- Plain bearing for the front journal of a small pinion that lifts a pipetting tip. It also keeps the pinion from sliding forward.
- Sits in a 12.00 mm bore in a hard-anodised aluminium cage. Datum: the cage's front face, where the bore opens.
- The pinion's teeth, 11 mm in diameter, begin 8.3 mm behind that face and want 0.1 mm of end play.
- Its journal is of brass, 8.00 mm in diameter, and lies 0.2 to 8.3 mm behind the face. Nothing may stand out in front, as the next cage comes within 0.2 mm.
- Radial load up to 32 N in motion and 75 N at a stall; the journal's surface runs at 240 mm/s, in short strokes, with little chance of being oiled.
- It must stay put without screws or glue.
- 1,600 a year.

A small ring with a close bore, 1,600 times a year, is a lathe part: turned and reamed from PTFE-filled acetal bar in one chucking, so that bore and outside run true.

The load is light. Over a journal 8 mm wide and 8.1 mm long, 32 N makes 0.5 MPa. At 0.24 m/s that gives 0.12 MPa m/s, which bronze bears on an oiled steel journal. This journal is brass and runs almost dry, and two copper alloys so paired pick up and wear. PTFE-filled acetal bears about 0.2 MPa m/s dry and spares the brass. A stall makes 1.2 MPa, at rest.

The outside is plain and measures 12.08 mm, so it grips the 12.00 mm bore when pressed in. That is twice the press of a metal bush, as acetal slackens with time. A small taper at the inner end starts it straight. The bore is reamed to 8.14 mm. Pressing in closes it by about 0.09 mm, which leaves 0.05 mm of running play; a bore of 8.05 mm would close to 7.96 mm and bind on the journal.

Length does the second job. At 8.2 mm the bush ends flush with the cage's face, and stops 0.1 mm before the teeth.

CAD program (CadQuery, mm):

```python
"""Pinion bush. Of PTFE-filled acetal, as its brass journal runs almost dry; pressed in, so that it stays in the cage."""

import cadquery as cq

LEAD_IN = 0.5
BUSH_PRESS, BUSH_CLOSING = 0.04, 0.09  # the press on each side, and how much it closes the bore
CAGE_Y = (-11.3, 6.5)
GUIDE_PLAY = 0.05
PINION_W = 6
HUB_D = 8
BUSH_D = 12

r, bore, length = (BUSH_D + 2 * BUSH_PRESS) / 2, (HUB_D + GUIDE_PLAY + BUSH_CLOSING) / 2, -CAGE_Y[0] - PINION_W / 2 - 0.1

result = (
    cq.Workplane("XZ")
    .polyline([(bore, 0), (r, 0), (r, length - LEAD_IN), (r - 0.3, length), (bore, length)])
    .close()
    .revolve(360, (0, 0, 0), (0, 1, 0))
)
```
